- Core for a moulded phenolic handwheel: it passes the hand's torque from the wheel to a steel shaft.
- Datum: the lower end of the wheel's hub. The hub is 30.5 mm across there, and the wheel is 34 mm high at its centre. Phenolic is moulded round this part and must not reach the shaft's space. Core pins in the mould close the set screws' holes, and leave holes through the hub by which the screws go in.
- The shaft is 8.46 mm in diameter, enters from the datum and must stop 16 mm in, which sets the wheel's height.
- Two flats on the shaft, 90° apart and 3.5 mm from its axis, are centred 5 mm above the datum. A bought M5 × 8 set screw bears on each.
- Torque: 2 N·m when the wheel is forced, either way.
- Make 3,000 a year, for use in air at up to 120 °C.

Set screws tightened in brittle phenolic alone could crumble their threads, so the wheel needs a metal core that carries them. Free-cutting brass C360 turns, drills and taps quickly, and its zinc does no harm in air.

- **Cup shape:** the 8.5 mm bore is blind and 16 mm deep. Its floor stops the shaft, and the 4 mm of brass above it keeps phenolic out at that end during moulding.
- **Outside:** 20 mm across and 20 mm long, knurled so that the phenolic can grip it. The torque asks little of that surface: 2,000 / 10 = 200 N over 1,257 mm², or 0.16 MPa. The hub keeps 5.25 mm of phenolic around it.
- **Set screw holes:** two M5 holes, 90° apart and 5 mm from the open end, in line with the flats. The wall is 5.75 mm thick, about seven threads at 0.8 mm pitch.
- **Mouth:** a 0.3 mm chamfer leads the shaft in.

The model, in OpenSCAD:

```openscad
// Wheel insert.

$fn = 96;

eps = 0.01;

edge = 0.3;  // broken edges
journal_d = 8.5;
set_d = 5;
set_h = 5;
set_angles = [0, -90];
// knurled brass cup
insert_d = 20;
insert_l = 20;
insert_depth = 16;

// The journal's blind bore, its mouth chamfered.
module journal_bore() {
    translate([0, 0, -eps])
        cylinder(d = journal_d, h = insert_depth + eps);
    translate([0, 0, -eps])
        cylinder(r1 = journal_d / 2 + edge + eps, r2 = journal_d / 2 - eps, h = edge + 2 * eps);
}

// The set screws' holes, from the axis outwards, measured from the hub's end.
module set_screw_holes() {
    for (angle = set_angles)
        rotate([0, 0, angle])
            translate([0, 0, set_h])
                rotate([0, 90, 0])
                    cylinder(d = set_d, h = insert_d);
}

difference() {
    cylinder(d = insert_d, h = insert_l);
    journal_bore();
    set_screw_holes();
}
```
